An upright pump is driven from above through a jaw coupling. This part carries the motor on the pump's bearing frame and guards the coupling. 50 a year.

Heights count from the frame's seat.
- Frame: seat 180 across, with a spigot 129.94 across and 5 high. Four screws M8 come up through it on a 152 circle. A bearing cap, 128 across, reaches up to 13.
- Motor: IEC 100 B5, its face at 149. Flange 250, spigot 180 j6 x 4, four M12 on a 215 circle at 45 degrees.
- Coupling: 80 across, from 20 to 134. A set screw at 35 is tightened from the side, and the spider at 77 is inspected.
- Motor 21 kg, 2890 rpm, 28 N m at starting.
- Both shafts must run true to each other.
- No finger may reach the coupling.
- Splashes outside.

The torque is nothing: 28 N m on a 152 mm circle is 92 N for each of four screws. Alignment and stiffness decide, so I want one solid piece with both fits machined on it. Cast iron damps vibration, and one sand pattern serves 50 a year. A weldment would need two heavy rings and would warp.

The barrel is 180 mm outside with 8 mm walls, which leaves 42 mm round the coupling. The foot is 14 mm thick, tapped M8, and its 130 mm bore fits the frame's spigot and passes the bearing cap. The head is a 250 mm bell, 16 mm thick, with a recess 180 x 5 and four M12 threads. The bell is turned first, and the foot is then turned with the bell held in soft jaws, so the two fits share an axis. The inside stays as cast.

Holes 10 mm across at 35 and 77 mm give access to the set screw and a view of the spider. They are too narrow for a finger to reach the coupling. But they pass both sides of the barrel, and left open they would let splashes in; with no drain in the foot the water would collect on the bearing cap. So I close all four openings with push-in rubber plugs for 10 mm holes, bought with the lantern. They are of the ribbed kind, which grips inside the 8 mm wall; a plug that snaps behind thin sheet would not hold there. They are pulled out only to reach the screw or see the spider.

CAD program (build123d, mm):

```python
"""Lantern. It encloses the coupling. Its top is an IEC 100 B5 bell."""

from build123d import *

PUMP_BEARING = (60, 95, 18)
PUMP_WALL = 8
PUMP_FLANGE_T = 14
PUMP_SPAN = 220  # between the pump's two bearings
PUMP_BEARING_ZS = [16 + k * PUMP_SPAN for k in (0, 1)]
CAP_SPIGOT = 6
LANTERN_Z = PUMP_BEARING_ZS[1] + PUMP_BEARING[2] + CAP_SPIGOT
FRAME_H = LANTERN_Z + 144
LANTERN_D = 180
BELL_T = 16
FRAME_SPIGOT = 5
LANTERN_SEAT, LANTERN_BORE, LANTERN_BOLTS = LANTERN_Z - FRAME_SPIGOT, 130, 152
LANTERN_H = FRAME_H - LANTERN_SEAT
SIGHT_D, SIGHT_ZS = 10, (35, 77)  # at the hub's screw and at the spider, too narrow for a finger; ribbed rubber plugs close them on both sides
IEC_MOTOR_P = 250  # flange diameter
IEC_MOTOR_BOLTS = 215  # bolt circle M, four holes at 45 degrees
IEC_MOTOR_N = 180  # spigot diameter j6


def outline(*points):
    """A closed outline through the points; a third number rounds that corner."""
    face = Face(Wire.make_polygon([(*p[:2], 0) for p in points]))
    face = face if face.normal_at().Z > 0 else Face(Wire.make_polygon([(*p[:2], 0) for p in points[::-1]]))
    for x, y, radius in [p for p in points if len(p) == 3]:
        face = face.fillet_2d(radius, face.vertices().sort_by_distance((x, y, 0))[:1])
    return Sketch([face])


def half_section(*points):
    """An outline of (radius, height), to be turned about z."""
    return Plane.XZ * outline(*points)


def waist(radius, low, high):
    """The outside of a casting between two faced flanges."""
    return [(radius + 8, low), (radius + 8, low + 6), (radius, low + 14, 8), (radius, high - 14, 8), (radius + 8, high - 6), (radius + 8, high)]


def lantern_room():
    """The inside of the lantern, which stays as cast."""
    return [(LANTERN_BORE / 2, PUMP_FLANGE_T), (LANTERN_D / 2 - PUMP_WALL, PUMP_FLANGE_T + 0.5, 3)]


under, recess = LANTERN_H - BELL_T, LANTERN_H - FRAME_SPIGOT
with BuildPart() as part:
    revolve(half_section((LANTERN_BORE / 2, 0), (LANTERN_D / 2, 0), *waist(LANTERN_D / 2, 0, under)[3:], (IEC_MOTOR_P / 2, under), (IEC_MOTOR_P / 2, LANTERN_H),
                         (IEC_MOTOR_N / 2, LANTERN_H), (IEC_MOTOR_N / 2, recess), (LANTERN_D / 2 - PUMP_WALL, recess), *lantern_room()[::-1]), Axis.Z)
    with PolarLocations(LANTERN_BOLTS / 2, 4):
        Hole(4, 2 * PUMP_FLANGE_T)  # M8
    with Locations((0, 0, LANTERN_H)):
        with PolarLocations(IEC_MOTOR_BOLTS / 2, 4, 45):
            Hole(6, BELL_T)  # M12
    with Locations(*[Location((0, 0, z), (0, 90, 0)) for z in SIGHT_ZS]):
        Hole(SIGHT_D / 2)

result = part.part
```
